A cast lid covers the cables where they enter a robot's arm. Its joint with a flat plate must keep out oily coolant mist, IP54. Coordinates are across and along the plate, in mm, from the arm's shoulder axis.

- Plate and lid share an outline: a 76 mm radius round the axis, joined to straight sides at ±76 that run to −336 and then taper to ±54 at −366.
- The lid's cavity has corners at (±51, −362), (±59, −336), (±59, 22) and (±26, 56), all moved in by 5 mm and rounded to 8 mm. Cables move inside it, so nothing may reach in.
- Seven M6 screws: (0, 68) and (±68, −20), (±68, −170), (±68, −320).
- Both faces are flat metal. The joint may be up to 1 mm thick when closed.
- Fitters open it for service. 150 a year.

Oil rules out natural rubber, so this is sheet of cork bound with nitrile. At 150 a year it is laser-cut, which needs no cutting die.

The sheet is 1 mm thick and is squeezed to 0.8 mm. Those 0.2 mm take up unevenness between screws that stand 150 mm apart along the sides.

Solid nitrile would not give that much. Rubber keeps its volume, so a 22 mm band would have to spread to 27.5 mm, and friction on the metal holds it back. At 9 N m the seven screws pull with about 7.5 kN each, which is 2.5 MPa on 20,900 mm² of sheet and would squeeze it by a few hundredths of a millimetre at most. Cork bound with nitrile stands oil too, gives about 20% at this pressure and hardly spreads. It takes a set, so a new gasket goes in whenever the lid has been off.

It covers the whole joint face. Outside, it follows the plate, so no groove is left to hold coolant. Inside, it stops flush with the cavity, clear of the cables. The band is 22 mm wide along the sides and narrows to 9 mm at the tapered end.

The screw holes are 6.6 mm and leave 4.7 mm of sheet to the outer edge. The screws also locate the sheet, so a fitter can hang it on them while he offers up the lid.

CAD program (FreeCAD, mm):

```python
"""Lid gasket, of cork bound with nitrile. x runs across the plate and z along it, both from the shoulder axis; the plate's face lies at y = 281.05."""

import FreeCAD as App
import Part
from FreeCAD import Vector

GASKET_SHEET = 1  # under the covers, as cut
CLEARANCE = {4: 4.5, 5: 5.5, 6: 6.6, 8: 9, 10: 11, 12: 13.5, 14: 15.5, 16: 17.5, 20: 22}


def grid(us, vs):
    return [(u, v) for u in us for v in vs]


def both(half):
    """An outline or pattern from its half, mirrored in its first coordinate."""
    return [*half, *[(-u, v) for u, v in reversed(half) if u]]


COVER_WALL = 5
GUIDE_FACE = 262
GUIDE_PLATE = 19.05
GUIDE_HALF = 76
GUIDE_END = -366
LID_RIM = 17
LID_SCREWS = [(0, 68), *grid((-68, 68), (-20, -170, -320))]

LID_FACE = GUIDE_FACE + GUIDE_PLATE
LID_PLAN = both([(GUIDE_HALF - LID_RIM - 8, GUIDE_END + 4), (GUIDE_HALF - LID_RIM, GUIDE_END + 30), (GUIDE_HALF - LID_RIM, 22), (26, 56)])
thickness = Vector(0, GASKET_SHEET, 0)


def guide_outline():
    half = [(GUIDE_HALF, 0), (GUIDE_HALF, GUIDE_END + 30), (GUIDE_HALF - 22, GUIDE_END)]
    points = [Vector(x, LID_FACE, z) for x, z in both(half)]
    sides = [Part.LineSegment(a, b).toShape() for a, b in zip(points, points[1:])]
    end = Part.Arc(points[-1], Vector(0, LID_FACE, GUIDE_HALF), points[0]).toShape()
    return Part.Face(Part.Wire([*sides, end]))


outside = guide_outline()
plan = Part.Face(Part.makePolygon([Vector(x, LID_FACE, z) for x, z in [*LID_PLAN, LID_PLAN[0]]]))
opening = plan.makeOffset2D(-COVER_WALL, join=2).extrude(thickness)
corners = [e for e in opening.Edges if e.BoundBox.YLength > GASKET_SHEET / 2]
opening = opening.makeFillet(8, corners)

holes = [Part.makeCylinder(CLEARANCE[6] / 2, GASKET_SHEET + 2, Vector(x, LID_FACE - 1, z), Vector(0, 1, 0)) for x, z in LID_SCREWS]

sheet = outside.extrude(thickness).cut(opening)
for hole in holes:
    sheet = sheet.cut(hole)

result = sheet
Part.show(result)
```
